A touch monitor of 8.5 kg hangs on two slotted aluminium uprights, with one bracket at each side. Design the right one; 100 a year.

Datum: x from the monitor's centreline, to the right as seen from behind; y from the upright's front face, to the rear; z from the floor.

- Upright: x 110 to 130, y 0 to 40. Slot in its outer face at y = 30; M5 fixings at z = 915 and 1160.
- The monitor leans back 7°. M4 threads in its back at x = 50: (y, z) = (-50, 912), (-31, 1068) and (-19, 1167).
- A plastic side panel's rear flange is fixed here with M4, at x = 152, z = 1146; its inner face is at y = 60.
- Load: half of a 150 N push at the screen's middle, plus half the weight.
- One person must be able to hang the monitor, then fix it.
- Cables pass behind the screen.

The upright is plumb and the screen leans, so the bracket is a wedge: a web lies flat on the upright's outer face, and a flange bent from it follows the monitor's back. It is 2.5 mm DC01, laser-cut and bent, then powder-coated.

The flange is cut away between the screws, which leaves three arms and room for cables. The push lies between the upper two arms. Each takes 37.5 N at 58 mm from its root. The top one is the narrower, 34 x 2.5 mm there: about 62 MPa. Half the weight, 42 N in its fork, adds about 5 MPa. DC01 yields at 140 MPa or more.

The top hole is a fork, open upward with chamfered lips. The monitor comes with its top screw already started, drops into the fork and hangs there while the others go in. Holes of 5.5 mm give the M4 screws 0.75 mm of play all round.

A tab bends outward behind the upright and carries a clinched M4 nut for the side panel.

The model, in build123d:

```python
"""Right display bracket.

Here x runs to the left as seen from behind, so the part lies at negative x; y = 0 is 27 in front of the upright's front face; z is from the floor.
"""

import math
from build123d import *

WALL = 3  # all outer shells
COLUMN_TOP = 1284
BACK_Y = 90
DISPLAY_H = 644
DISPLAY_Y, DISPLAY_Z, DISPLAY_TILT = -71, 802, 7
DISPLAY_T = 34
VESA, SUPPORT_V = 100, 115  # VESA 100 with M4, and two lower supports
FORK_RISE = 12  # the two top screws hang in forks of the brackets
SHEET_T = 2.5
UPRIGHT_X = 120
UPRIGHT_Y = 47
UPRIGHT_W = 20
UPRIGHT_D = 40
UPRIGHT_OUT = UPRIGHT_X + UPRIGHT_W / 2
UPRIGHT_BACK = UPRIGHT_Y + UPRIGHT_D / 2
SLOT_YS = (UPRIGHT_Y - 10, UPRIGHT_Y + 10)
WEDGE_SCREW_ZS = (915, 1160)
TIE_X, TIE_Z, TIE_W = 152, 1146, 24  # a tab of each display bracket holds the side panel's rear edge
WIDE_HOLE_D = 5.5
LEAD_IN = 0.5  # chamfer at the fork's lips
CLEARANCE = {3: 3.4, 4: 4.5, 5: 5.5, 6: 6.6, 8: 9}
CLINCH = {4: (5.4, 7.9, 2), 5: (6.4, 8.7, 2), 6: (8.7, 11, 4)}  # shank, body, height
SIDES = (1, -1)  # left, right
UP = (0, 0, 1)
DOWN = (0, 0, -1)
BACK = (0, 1, 0)
LEFT = (1, 0, 0)
HANGING = (Align.CENTER, Align.CENTER, Align.MAX)


def sin(degrees):
    return math.sin(math.radians(degrees))


def cos(degrees):
    return math.cos(math.radians(degrees))


def spot(point, way=UP, across=None):
    """A place at point whose z runs along way, and whose x runs across."""
    return Plane(origin=point, x_dir=across, z_dir=way).location


def upright_spot(point, way):
    """A place on a wall: z out of it, x level, y upward."""
    return spot(point, way, Vector(UP).cross(Vector(way)))


def sunk(places, depth):
    return [at * Pos(0, 0, -depth) for at in places]


def drill(places, d, depth):
    """Holes into the piece that is being built, along -z of each place."""
    with Locations(*places):
        Cylinder(d / 2, depth, align=HANGING, mode=Mode.SUBTRACT)


def notch(middle, width, floor, top):
    """Section of a slot that is open at the top, with chamfered lips."""
    half = width / 2
    return outline(*((middle + u, v) for u, v in mirrored((half, floor), (half, top - LEAD_IN), (half + 2 * LEAD_IN, top + LEAD_IN))))


def block(x0, x1, y0, y1, z0, z1, mode=Mode.ADD):
    with Locations(((x0 + x1) / 2, (y0 + y1) / 2, (z0 + z1) / 2)):
        Box(abs(x1 - x0), abs(y1 - y0), abs(z1 - z0), mode=mode)


def outline(*corners):
    """A polygon; a corner with a third number is rounded by that radius."""
    points = [corner[:2] for corner in corners]
    if sum(a[0] * b[1] - a[1] * b[0] for a, b in zip(points, points[1:] + points[:1])) < 0:
        points.reverse()
    with BuildSketch() as shape:
        Polygon(*points, align=None)
        for x, y, radius in (corner for corner in corners if len(corner) > 2):
            fillet(shape.vertices().sort_by_distance((x, y, 0))[0], radius)
    return shape.sketch


def mirrored(*half):
    """The corners of a half outline, and their images across x = 0."""
    return [*half, *((-x, *rest) for x, *rest in reversed(half))]


def strip(t, r, *points):
    """Section of bent sheet: one face runs through the points, the sheet lies t to its left, and r is the inside radius."""
    points = [Vector(*p) for p in points]
    ways = [(b - a).normalized() for a, b in zip(points, points[1:])]
    lefts = [Vector(-w.Y, w.X) for w in ways]
    near, far = [tuple(points[0])[:2]], [tuple(points[0] + lefts[0] * t)[:2]]
    for k, p in enumerate(points[1:-1]):
        inward = ways[k].cross(ways[k + 1]).Z > 0
        q = p + (lefts[k] + lefts[k + 1]) * (t / (1 + lefts[k].dot(lefts[k + 1])))
        near.append((p.X, p.Y, r + t if inward else r))
        far.append((q.X, q.Y, r if inward else r + t))
    return outline(*near, tuple(points[-1])[:2], tuple(points[-1] + lefts[-1] * t)[:2], *reversed(far))


def pad(plane, sketch, start, end, mode=Mode.ADD):
    """Extrudes a sketch that lies on plane, from start to end along the plane's normal."""
    extrude(plane.offset(start) * sketch, end - start, dir=plane.z_dir, mode=mode)


def outer_slot(s, y, z):
    return upright_spot((s * UPRIGHT_OUT, y, z), (s, 0, 0))


WEDGE_SLOTS = [outer_slot(s, SLOT_YS[1], z) for s in SIDES for z in WEDGE_SCREW_ZS]
TIES = [upright_spot((s * TIE_X, BACK_Y, TIE_Z), BACK) for s in SIDES]
DISPLAY = upright_spot((0, DISPLAY_Y, DISPLAY_Z), (0, -cos(DISPLAY_TILT), sin(DISPLAY_TILT)))  # middle of its lower front edge
VESA_VS = (SUPPORT_V, (DISPLAY_H - VESA) / 2, (DISPLAY_H + VESA) / 2)
VESA_HOLES = [spot((s * VESA / 2, v, -DISPLAY_T), DOWN, LEFT) for s in SIDES for v in VESA_VS]


def make_left_display_bracket():
    """A wedge: the web stands plumb on the upright, the flange leans with the display. The display hangs by its top screw in the fork while the others go in."""
    low, high, web_out = VESA_VS[0] - 20, VESA_VS[2] + FORK_RISE, UPRIGHT_OUT + SHEET_T
    tip, root = VESA / 2 - 12, web_out - 24
    back = Plane(DISPLAY).offset(-DISPLAY_T)
    along = Plane(back.origin, x_dir=LEFT, z_dir=back.y_dir)  # sketches in (x, depth behind the display)
    with BuildPart() as bracket:
        pad(along, strip(SHEET_T, SHEET_T, (tip, 0), (web_out, 0), (web_out, 120)), low, high)
        block(0, 2 * web_out, UPRIGHT_BACK, 200, 0, COLUMN_TOP, Mode.SUBTRACT)
        for v0, v1 in zip(VESA_VS, VESA_VS[1:]):
            pad(back, outline((tip - 1, v0 + 16), (root, v0 + 22, 8), (root, v1 - 22, 8), (tip - 1, v1 - 16)), -SHEET_T, 0, Mode.SUBTRACT)
        tab = strip(SHEET_T, SHEET_T, (TIE_X + 7, BACK_Y - WALL), (UPRIGHT_OUT, BACK_Y - WALL), (UPRIGHT_OUT, UPRIGHT_BACK - 5))
        pad(Plane.XY, tab, TIE_Z - TIE_W / 2, TIE_Z + TIE_W / 2)
        pad(back, notch(VESA / 2, WIDE_HOLE_D, VESA_VS[2] - 2, high), -SHEET_T, 0, Mode.SUBTRACT)
        drill([DISPLAY * at for at in sunk(VESA_HOLES[:2], -SHEET_T)], WIDE_HOLE_D, SHEET_T)
        drill(sunk(TIES[:1], WALL), CLINCH[4][0], SHEET_T)
        drill(sunk(WEDGE_SLOTS[:2], -SHEET_T), CLEARANCE[5], SHEET_T)
    return bracket.part


with BuildPart() as bracket:
    add(make_left_display_bracket().mirror(Plane.YZ))

result = bracket.part
```
